A furnace is cooled by a blower through a square duct. This blade opens and shuts the duct.

- Duct: 94 × 94 mm clear inside, with flat walls.
- A round spindle, 10 mm thick, crosses the duct from floor to roof, midway between the side walls. The blade is fixed to it and turns with it.
- Travel: 90°, by hand, from square across the duct to in line with it. It must not touch the walls anywhere on the way.
- Shut, it leaves no more than a tenth of the duct's area open.
- Pressure across it when shut: 800 Pa.
- Outdoor-grade corrosion protection isn't needed; the air comes from the shop.
- 25 a year.

The pressure is slight: 800 Pa on the blade is about 7 N. A flat piece of 3 mm mild steel is ample, laser-cut and welded to the spindle.

I lay the blade against the side of the spindle, so neither piece needs a slot. That puts its far face 8 mm off the axis, and its edge then swings on a larger radius than its half width. At 92 mm wide the corner runs at √(46² + 8²) = 46.7 mm, against a wall at 47 mm. A blade 93 mm wide would jam.

Along the spindle it is 91 mm high, which leaves 1.5 mm at floor and roof. Shut, the gaps add up to 5% of the duct's area.

The model, in CadQuery:

```python
"""Damper blade."""

import cadquery as cq

T3 = 3.04
INLET_SIDE = 100
INLET_WALL = 3
INLET_CLEAR = INLET_SIDE - 2 * INLET_WALL
DAMPER_PLAY = (1, 1.5)

wide, high = (INLET_CLEAR / 2 - play for play in DAMPER_PLAY)

result = cq.Workplane("XY").rect(2 * wide, 2 * high).extrude(T3)
```
